Rectifiers in a 12 V, 250 A supply shed part of their heat into two copper bus bars. Each bar needs more surface in the air stream.

Datum: the bar's outer face, midway between two of its screws.

- The bar is 18 mm wide. The screws are 54 mm apart along it, with washers 9 mm across.
- Air flows along the bar.
- A circuit board lies parallel to the face, 14.4 mm away, and must not be touched.
- The second bar is the opposite pole, 8 mm from this one edge to edge, so nothing may stick out past the bar's width.
- The added surface should be at least ten times the face it covers, with a good heat path into the copper.
- One for each bar: 40,000 a year.

Ten times the surface on an 18 mm strip means tall, thin walls along the air stream. One copper strip, 0.3 mm thick, is folded into ten walls 12 mm high at 1.9 mm pitch, with 1.6 mm of air between them. Their sides add up to 10 x 2 x 12 x 40 = 9600 mm², against 17.4 x 40 = 696 mm² covered: about 14 times.

The five lower crests are soldered to the bar, so heat passes from copper to copper without a pad or screws. A folded strip also makes all ten walls in one piece.

The length of 40 mm leaves 2.5 mm to the washer at each end. The width of 17.4 mm stays inside the bar's edges, and the height leaves 2.4 mm to the circuit board.

CAD program (CadQuery, mm):

```python
"""Bar fins. z = 0 is the bar's outer face and y runs along the bar; the brief's datum lies at (8.55, 20, 0)."""

import cadquery as cq

FOLDS, FOLD_T, FOLD_PITCH, FOLD_H, FOLD_X = 10, 0.3, 1.9, 12, (150, 190)  # folded fins on each bar cool the rectifiers

fins = (
    cq.Workplane("XZ")
    .pushPoints([(k * FOLD_PITCH, FOLD_H / 2) for k in range(FOLDS)])
    .rect(FOLD_T, FOLD_H)
    .extrude(FOLD_X[0] - FOLD_X[1])
)
folds = (
    cq.Workplane("XZ")
    .pushPoints(
        [((k + 0.5) * FOLD_PITCH, k % 2 * (FOLD_H - FOLD_T) + FOLD_T / 2) for k in range(FOLDS - 1)]
    )
    .rect(FOLD_PITCH, FOLD_T)
    .extrude(FOLD_X[0] - FOLD_X[1])
)

result = fins.union(folds)
```
